- Needed: 20 a year, for a welded indoor easel on castors.
- Job: joins the left and right pairs of feet and carries two posts.
- Datum: the middle of the part, on its lower face.
- Feet: 15 mm square tubes that meet in a V under each end, their centrelines crossing 357 mm from the datum. Each splays outward 16 degrees from square. They are welded to the lower face.
- Posts: 15 mm square, welded on top at 330 mm to each side.
- A tube 15 mm wide also butts against the front face above each front foot, on the same splayed line.
- Load: a pull on the posts twists the part with up to 38 N m at one end before the easel tips.
- The ends are within reach of hands and shoes.

Twist decides the section, because each post stands 27 mm inboard of its feet. A 15 mm square tube with a 1.5 mm wall encloses 182 mm² at mid-wall. At 38 N m the shear stress is 38,000 / (2 x 182 x 1.5) = 70 MPa, about half of S235's yield in shear. The 15 mm width also matches the posts, so their walls line up.

The tube is sawn square to 744 mm. At its faces the splayed feet reach 367 mm from the middle. The tube ends at 372 mm, which leaves 5 mm of its underside for a weld outside each foot.

It has no holes, since every neighbour is welded to it. Both ends stay open and exposed, so all their edges, inside and out, are broken 0.4 mm at 45 degrees.

The model, in OpenSCAD:

```openscad
// Cross tube. The origin is in the middle of the tube, on its axis, 7.5 mm above the brief's datum; X runs along it and Z up.

$fn = 96;

TUBE = 15;
TUBE_WALL = 1.5;
END_BREAK = 0.4;  // at 45 degrees, inside and out, on both open ends
FOOT_X = 357;
CROSS_L = 2 * (FOOT_X + TUBE);
BORE = TUBE - 2 * TUBE_WALL;
eps = 0.01;

// Its corners' radius is its wall, less the inset.
module outline(inset = 0) {
    offset(r = TUBE_WALL - inset)
        square(BORE, center = true);
}

module outside() {
    hull() {
        linear_extrude(height = CROSS_L - 2 * END_BREAK, center = true)
            outline();
        linear_extrude(height = CROSS_L, center = true)
            outline(END_BREAK);
    }
}

module bore() {
    cube([BORE, BORE, CROSS_L + 2 * eps], center = true);

    // Takes the saw's burr and the sharp corner off the inner edges of both ends.
    flare = END_BREAK + eps;
    for (end = [0, 1])
        mirror([0, 0, end])
            translate([0, 0, CROSS_L / 2 - END_BREAK])
                linear_extrude(height = flare, scale = (BORE + 2 * flare) / BORE)
                    square(BORE, center = true);
}

rotate([90, 0, 90])
    difference() {
        outside();
        bore();
    }
```
